- Keeps a robot's wrist level, and carries the bar that ends the elbow's upward travel.
- Datum: rear pivot axis; z = 0 in the front eye's middle plane.
- Rear pivot: holds a 30 mm pin from z = 8 to 48, with a 38 mm retainer behind it. The neighbouring link starts at z = 50.
- Front pivot at (−1000, 0): a 30 mm pin with 32006 bearings (55 outside, 17 wide) at z = −20 to −3 and 3 to 20, and a 40 × 55 × 7 seal on the wrist's side. The wrist's face is at z = −31. A 76 mm cap closes z = +29, four M4 on a 65 circle.
- Stop bar: 60 wide, 25 high, centred at (−360, 58), from z = −19 to −184, held by two M10 screws from below, 32 apart, at z = −37.
- Loads: 2 kN along the rod in work; 12.3 kN upward on the bar at z = −165 at the stop, which also puts about 22 kN along the rod. After a full-speed crash it may be replaced.
- 300 pieces yearly.

The stop bar sits 58 mm above the line between the pivots. The rod therefore bows upward by 71 mm, which puts the bar within its own 66 mm depth and avoids a tall bracket. A bowed link with two eyes and a ledge is a sand casting; ductile iron suits the shock.

In work the bow costs little: 2 kN × 71 mm = 142 N m. On the 66 × 34 section with its 20 mm web that is about 7 MPa.

The stop settles the ledge. It reaches 66 mm from the bar's heel, so the stop's force acts 80 mm beyond it. The screws hold 12.3 × 80 / 48 = 20.5 kN between them, and the 31.5 mm thick ledge sees about 200 MPa beside their threads, its weakest section.

A full-speed hit may reach an estimated 340 MPa in the rod, so it is then renewed.

The model, in build123d:

```python
"""Upper rod. The front eye's middle plane, z = 0 in the brief, is at z = 165 here."""

import math
from functools import cache
from typing import NamedTuple
from build123d import *

FOREARM = 1000
DRAFT, POCKET_DRAFT = 1.2, 2
STOCK = 3  # on machined faces of castings
LEAD = 0.8  # lead-in chamfers
PLAY = 0.04
TIGHT = 0.03
DRILL_POINT = 140
PITCH = {3: 0.5, 4: 0.7, 5: 0.8, 6: 1, 8: 1.25, 10: 1.5, 12: 1.75, 16: 2}


def circle_of(across, count, start=0.0):
    return tuple(polar(across / 2, start + 360 * k / count) for k in range(count))


def polar(radius, angle):
    return radius * math.cos(math.radians(angle)), radius * math.sin(math.radians(angle))


def grid_of(us, vs):
    return tuple((u, v) for u in us for v in vs)


def about(centre, spots):
    return tuple((centre[0] + u, centre[1] + v) for u, v in spots)


POSTS = (30, 150, 270)
DOWEL, DOWEL_LENGTH = 10, 30
DOWEL_SLOT = (DOWEL + 2, DOWEL + PLAY)  # length, and width within 0.02, for a dowel beside a pilot


class Taper(NamedTuple):
    name: str
    bore: float
    outside: float
    width: float
    cup: float
    race: float  # the cup's smallest radius
    grams: tuple


ROD_BEARING = Taper("taper roller bearing 32006, 30 x 55 x 17", 30, 55, 17, 13, 22, (56, 114))
EYE, EYE_LENGTH, EYE_GAP = 76, 58, 2
BEARING_IN = 9  # an eye's face to its bearing
BEARING_SEAT = BEARING_IN + ROD_BEARING.width
EYE_COLLAR, EYE_COLLAR_LENGTH = 70, 8  # the step at the end of a pin's eye
PIN_GRIP = 40
CAP_SCREWS = circle_of(65, 4)


class Cut(NamedTuple):
    """A milled face, recess or bore that opens toward `way`, `depth` below `level`.
    Spots are the piece's other two coordinates. Size is a diameter, or length and width."""
    name: str
    way: str
    level: float
    spots: tuple
    size: object
    depth: float = 0
    fit: bool = False  # H7, with a lead-in
    over: float = STOCK + 2  # how far metal may stand above the level
    corner: float = 11
    radial: bool = False


class Holes(NamedTuple):
    """Drilled holes. Tapped ones have a pitch; `sink` is the depth of a counterbore."""
    name: str
    way: str
    level: float
    spots: tuple
    d: float
    depth: float
    pitch: float = 0
    blind: bool = False
    counterbore: float = 0
    sink: float = 0
    reamed: bool = False
    further: float = 0  # the core hole runs on so far past the thread
    frame: Location = Location()
    point: float = DRILL_POINT

    core = property(lambda h: round(h.d - h.pitch + 0.001, 1) if h.pitch else round(h.d - 0.2, 1) if h.reamed else h.d)
    run_out = property(lambda h: 0 if h.blind or h.further else 2 * h.pitch + 0.5)
    drilled = property(lambda h: h.depth + (h.further or h.blind * (3 * h.pitch + 2 * h.reamed)))


class Sectors(NamedTuple):
    """A milled seat over each of a carrier's posts. The cutter's centre swings `half` degrees each way."""
    name: str
    level: float
    centre: tuple
    inner: float
    outer: float
    half: float
    depth: float
    way: str = "+Z"
    radial: bool = True
    corner: float = 10

    middle = property(lambda s: (s.inner + s.outer) / 2)
    spots = property(lambda s: tuple(polar(s.middle, post) for post in POSTS))
    frame = property(lambda s: Pos(*s.centre))


class DowelSlot(NamedTuple):
    """A slot with a lead-in, along a radius of the pilot at `centre`. The pilot centres the mate, and the slot's flanks clock it by its dowel."""
    way: str
    level: float
    centre: tuple
    spots: tuple
    name: str = "dowel slot"
    size: tuple = DOWEL_SLOT
    depth: float = DOWEL_LENGTH / 2 + 1
    radial: bool = True

    frame = property(lambda s: Pos(*s.centre))


def sector(s, gap=0):
    """One seat's outline about its middle, less a gap all round."""
    with BuildSketch() as outline:
        with BuildLine():
            near, far = [CenterArc((-s.middle, 0), radius, -s.half, 2 * s.half, mode=Mode.PRIVATE) for radius in (s.inner + s.corner, s.outer - s.corner)]
            add([near, far])
            Line(near @ 0, far @ 0)
            Line(near @ 1, far @ 1)
        make_face()
    return grown(outline.sketch, s.corner - gap)


def tapped(name, way, level, spots, thread, depth, blind=True, **more):
    return Holes(name, way, level, spots, thread, depth, PITCH[thread], blind, **more)


def places(feature, sunk=0.0):
    """Where each spot of a feature lies in its piece, with z pointing out of the metal."""
    axis, sign = "XYZ".index(feature.way[1]), 1 if feature.way[0] == "+" else -1
    found = []
    for u, v in feature.spots:
        origin, out = [u, v], [0, 0]
        origin.insert(axis, feature.level - sign * sunk)
        out.insert(axis, sign)
        along = (u, v, 0) if getattr(feature, "radial", False) else (0, 1, 0) if axis == 0 else (1, 0, 0)
        found.append(getattr(feature, "frame", Location()) * Plane(tuple(origin), along, tuple(out)).location)
    return found


def revolved(profile, rounds=()):
    """A body about z from (radius, z) corners; rounds: (corner's number, radius)."""
    with BuildPart() as body:
        with BuildSketch(Plane.XZ) as section:
            with BuildLine():
                Polyline(*profile, close=True)
            make_face()
            for corner, radius in rounds:
                fillet(section.vertices().sort_by_distance((*profile[corner], 0))[0], radius)
        revolve(axis=Axis.Z)
    return body.part


def hollow_of(f):
    """The metal that one spot of a feature takes away."""
    if isinstance(f, Holes):
        r, core = f.d / 2, f.core / 2
        wall = [(f.counterbore / 2, STOCK), (f.counterbore / 2, -f.sink), (r, -f.sink)] if f.sink else [(r, STOCK)]
        below = [(core, -f.depth), (core, -f.drilled)] if f.drilled > f.depth else []
        point = f.blind * core / math.tan(math.radians(f.point / 2))
        return revolved([(0, STOCK), *wall, (r, -f.depth), *below, (0, -f.drilled - point)])
    if isinstance(f, Sectors):
        with BuildPart() as seat:
            extrude(sector(f), f.depth, both=True)
        return seat.part
    if isinstance(f, DowelSlot):
        with BuildPart() as slot:
            with BuildSketch(Plane.XY.offset(-LEAD)):
                SlotOverall(*[size + 2 * LEAD for size in f.size])
            extrude(amount=LEAD + STOCK)
            chamfer(slot.edges().group_by(Axis.Z)[0], LEAD)
            extrude(slot.faces().sort_by(Axis.Z)[0], f.depth - LEAD)
        return slot.part
    if isinstance(f.size, tuple):
        with BuildPart() as pocket:
            with BuildSketch(Plane.XY.offset(-f.depth)):
                RectangleRounded(*f.size, f.corner)
            extrude(amount=f.depth + f.over)
        return pocket.part
    r = f.size / 2
    mouth = [(r + LEAD, f.over), (r + LEAD, 0), (r, -LEAD)] if f.fit else [(r, f.over)]
    return revolved([(0, f.over), *mouth, (r, -f.depth), (0, -f.depth)])


def machine(*features):
    """Cuts features from the part that is being built."""
    for feature in features:
        hollow = hollow_of(feature)
        add([hollow.moved(place) for place in places(feature)], mode=Mode.SUBTRACT)


def tapered(outline, z0, z1, draft=DRAFT, edge=0):
    """An outline at z0, drawn to z1 with draft; the edge there is rounded."""
    face = Face(outline.faces()[0].outer_wire())
    with BuildPart() as body:
        extrude(face, abs(z1 - z0), taper=draft)
        if edge:
            fillet(body.faces().sort_by(Axis.Z)[-1].edges(), edge)
    return (body.part if z1 > z0 else body.part.mirror(Plane.XY)).moved(Pos(0, 0, z0))


def drafted(outline, z0, parting, z1, edge=0):
    """An outline at the parting, drawn both ways."""
    with BuildPart() as body:
        add([tapered(outline, parting, z, edge=edge) for z in (z0, z1)])
    return body.part


def blend(boss, radius=3):
    """Adds a boss to the part that is being built, with a fillet at its root."""
    add(boss)
    fillet(edges(Select.NEW), radius)


def window(outline, parting, half):
    """A cast opening, narrowest at the parting."""
    with BuildPart() as body:
        add([tapered(outline, parting + side * half, parting, POCKET_DRAFT) for side in (1, -1)])
    return body.part


def lean(height, draft=DRAFT):
    return abs(height) * math.tan(math.radians(draft))


def barrel(at, across, z0, parting, z1, hole=0, edges=(0, 0)):
    """A round boss with draft from the parting, and its cast hole."""
    r, h = across / 2, hole / 2
    inside = [(h + lean(z1 - parting, POCKET_DRAFT), z1), (h, parting), (h + lean(z0 - parting, POCKET_DRAFT), z0)] if hole else [(0, z1), (0, z0)]
    rounds = [(corner, radius) for corner, radius in zip((0, 2), edges) if radius]
    return revolved([(r - lean(z0 - parting), z0), (r, parting), (r - lean(z1 - parting), z1), *inside], rounds).moved(Pos(*at))


def pad(at, size, corner):
    with BuildSketch() as outline:
        with Locations(at):
            RectangleRounded(*size, corner)
    return outline.sketch


def band(line, width):
    """A strip with round ends along a centre line."""
    return Face(line.offset_2d(width / 2))


def grown(outline, by):
    return Face(outline.faces()[0].outer_wire().offset_2d(by))


def bearing_eye(name, at, w0, w1, across=EYE, bearing=ROD_BEARING, seats=(BEARING_SEAT, BEARING_SEAT)):
    """Both faces of an eye, and two bearing seats with a shoulder between them."""
    half = (w1 - w0 - sum(seats)) / 2 + 1
    return [cut for way, w, seat, inward in (("-Z", w0, seats[0], 1), ("+Z", w1, seats[1], -1)) for cut in (
        Cut(f"{name} face", way, w, (at,), across + 6),
        Cut(f"{name} bearing seat", way, w, (at,), bearing.outside - TIGHT, seat, fit=True),
        Cut(f"{name} shoulder", way, w + inward * seat, (at,), bearing.outside - 5, half))]


def pin_eye(name, at, w0, w1):
    """The seat of a pivot pin, and the recess for its retainer."""
    return [Cut(f"{name} face", "+Z", w1, (at,), EYE + 6),
            Cut(f"{name} pin seat", "+Z", w1, (at,), ROD_BEARING.bore, PIN_GRIP + 2, fit=True),
            Cut(f"{name} retainer recess", "-Z", w0, (at,), 42, w1 - w0 - PIN_GRIP)]


def cap_threads(at, w):
    return tapped("cap screws", "+Z", w, about(at, CAP_SCREWS), 4, 10)


TIP = (-FOREARM, 0)
HORN_W = 134
FRONT_EYE_W = HORN_W + EYE_GAP
UPPER_ROD_W, ROD_DEPTH, ROD_THICK, FLUTE, FLUTE_DEPTH = FRONT_EYE_W + EYE_LENGTH / 2, 66, 34, 44, 7
UPPER_ROD_CREST, UPPER_ROD_KNEE = (-450, 71), (-135, 57)
UPPER_PIN_W = 213
STRIKER_AT, STRIKER = (-360, 58), (60, 25, 165)
STRIKER_W, STRIKER_PAD_W, STRIKER_TOP = UPPER_ROD_W - ROD_THICK / 2 - 2, UPPER_ROD_W + ROD_THICK / 2 + 1, STRIKER_AT[1] + STRIKER[1] / 2
LEDGE_W, LEDGE_TOP, STRIKER_SCREWS = 80, 102, grid_of((-16, 16), (-18,))
UPPER_ROD_LEDGE = Cut("striker seat", "-Z", LEDGE_W, ((STRIKER_AT[0], STRIKER_TOP - 20),), (90, 40), STRIKER_W - LEDGE_W)
UPPER_ROD_STRIKER_THREADS = tapped("striker screws", "-Y", STRIKER_TOP, about((STRIKER_AT[0], STRIKER_W), STRIKER_SCREWS), 10, 18)
UPPER_ROD_CUTS = [*bearing_eye("front eye", TIP, FRONT_EYE_W, FRONT_EYE_W + EYE_LENGTH), cap_threads(TIP, FRONT_EYE_W + EYE_LENGTH),
                  *pin_eye("rear eye", (0, 0), 144, UPPER_PIN_W)]


def fluted_bar(line, flute_line, middle):
    """A cast bar along a line, with a recessed web on both sides."""
    with BuildPart() as bar:
        add(drafted(band(line, ROD_DEPTH), middle - ROD_THICK / 2, middle, middle + ROD_THICK / 2, 3))
        for way in (1, -1):
            face = middle + way * ROD_THICK / 2
            add(tapered(band(flute_line, FLUTE), face, face - way * FLUTE_DEPTH, 12, 3), mode=Mode.SUBTRACT)
    return bar.part


def cast_eye(at, w, parting):
    return barrel(at, EYE + 2, w - STOCK, parting, w + EYE_LENGTH + STOCK, hole=42)


def eye_collar(at, w):
    with BuildSketch() as outline:
        with Locations(at):
            Circle(EYE_COLLAR / 2)
    return tapered(outline.sketch, w - EYE_COLLAR_LENGTH, w + STOCK, POCKET_DRAFT)


@cache
def upper_rod_casting():
    with BuildLine() as line:
        bow = ThreePointArc(TIP, UPPER_ROD_CREST, UPPER_ROD_KNEE)
        TangentArc(UPPER_ROD_KNEE, (0, 0), tangent=bow % 1)
    with BuildPart() as rod:
        add(fluted_bar(line.wire(), line.wire().trim(0.075, 0.925), UPPER_ROD_W))
        blend(cast_eye(TIP, FRONT_EYE_W, UPPER_ROD_W))
        add(window(Face(Wire.make_circle(22)), UPPER_ROD_W, 33).moved(Pos(*TIP)), mode=Mode.SUBTRACT)
        blend(barrel((0, 0), EYE + 2, 144, UPPER_ROD_W, UPPER_PIN_W - EYE_COLLAR_LENGTH, edges=(1.5, 2)), 2)
        add(eye_collar((0, 0), UPPER_PIN_W))
        add(drafted(pad(STRIKER_AT, (64, 44), 6), STRIKER_W - STOCK, UPPER_ROD_W, STRIKER_PAD_W))
        under = STRIKER_TOP - STOCK - 1
        add(tapered(pad((STRIKER_AT[0], (under + LEDGE_TOP) / 2), (66, LEDGE_TOP - under), 6), UPPER_ROD_W - 5, LEDGE_W, edge=2))
    return rod.part


with BuildPart() as rod:
    add(upper_rod_casting())
    machine(*UPPER_ROD_CUTS, UPPER_ROD_LEDGE, UPPER_ROD_STRIKER_THREADS)

result = rod.part
```
